Paint hoses run through the middle of a robot's wrist, past two bevel meshes full of grease. At each mesh the hoses need a wall round them, with 50 mm clear inside. Datum is the point where the two axes cross; the passage bends there by 60°.

Along each axis stands a gear ring with a 55 mm ground bore that turns round your part at up to 150 rpm. One bore runs from 19 to 28.3 mm from the datum and then narrows to 52 mm or less. The other starts at 19 mm and runs on; at 50 mm a second part of this kind meets yours end to end. Grease must not reach the hoses, nor leaked solvent the gears. There is no load but the hoses' rubbing. With two in each robot, that's 600 a year.

The part is a bent pipe that stands still while both gear rings turn round it. Its 54.7 mm outside leaves 0.15 mm all round in the bores, and a 50 mm bore leaves a 2.35 mm wall.

The legs are 28 mm and 49.85 mm long. The short one stops 0.3 mm before the step, and the long ones of two elbows meet with 0.3 mm between them.

Each leg has an O-ring groove centred 24.5 mm from the crossing, 2 mm wide and 1.15 mm deep. A 1.5 mm cord is squeezed there by about 13%. The grooves must lie on straight pipe. A 32 mm bend radius ends its curve 18.5 mm from the crossing, which leaves room and still gives the hoses an easy bend.

A mould would need a core that comes out round the bend, too dear for 600 a year. So the elbow is printed from PA12 powder, which stands grease and solvents, and tumbled smooth for the hoses. Printing holds a diameter only to about ±0.3 mm. That could take all the play in the bores or, with a leg lying to one side, all of the cord's 0.2 mm squeeze. So the legs are printed without grooves and with 0.5 mm to spare outside and at their ends; then their straight parts, ends and grooves are turned to the sizes above.

The part in OpenSCAD (millimetres):

```openscad
// Liner elbow. Walls the hoses off from a bevel mesh and its grease. The two rings turn round its legs; the long legs of two elbows meet inside one ring.

$fn = 180;
eps = 0.01;

WRIST_TILT = 60;  // between axes 4 and 5, and between 5 and 6
BEND_L = 100;  // along axis 5, from axis 4 to axis 6
CORD_GROOVE_W = 2;
CORD_GROOVE_DEEP = 1.15;

// the liner's elbows, in the bores of the bevel rings
LINER_BORE = 50;
LINER_SEAT = 55;
LINER_PLAY = 0.3;
LINER_LEG = 28;
LINER_BEND_R = 32;
LINER_RING_Z = 24.5;
LINER_D = LINER_SEAT - LINER_PLAY;

legs = [LINER_LEG, (BEND_L - LINER_PLAY) / 2];

// A round bend about the crossing of two axes: in along z, out toward +x.
module elbow(diameter, before, after, radius, angle) {
    tangent = radius * tan(angle / 2);  // from the crossing to either end of the bend

    translate([0, 0, -before])
        cylinder(d = diameter, h = before - tangent + eps);
    translate([radius, 0, -tangent])
        rotate([90, 0, 0])
            rotate([0, 0, 180 - angle])
                rotate_extrude(angle = angle)
                    translate([radius, 0])
                        circle(d = diameter);
    rotate([0, angle, 0])
        translate([0, 0, tangent - eps])
            cylinder(d = diameter, h = after - tangent + eps);
}

// Cuts a groove round a leg, centred on z = 0.
module cord_groove(diameter) {
    root = diameter - 2 * CORD_GROOVE_DEEP;

    rotate_extrude()
        translate([root / 2, -CORD_GROOVE_W / 2])
            square([(LINER_SEAT - root) / 2, CORD_GROOVE_W]);
}

module liner() {
    difference() {
        elbow(LINER_D, legs[0], legs[1], LINER_BEND_R, WRIST_TILT);
        elbow(LINER_BORE, legs[0] + eps, legs[1] + eps, LINER_BEND_R, WRIST_TILT);
        translate([0, 0, -LINER_RING_Z])
            cord_groove(LINER_D);
        rotate([0, WRIST_TILT, 0])
            translate([0, 0, LINER_RING_Z])
                cord_groove(LINER_D);
    }
}

liner();
```
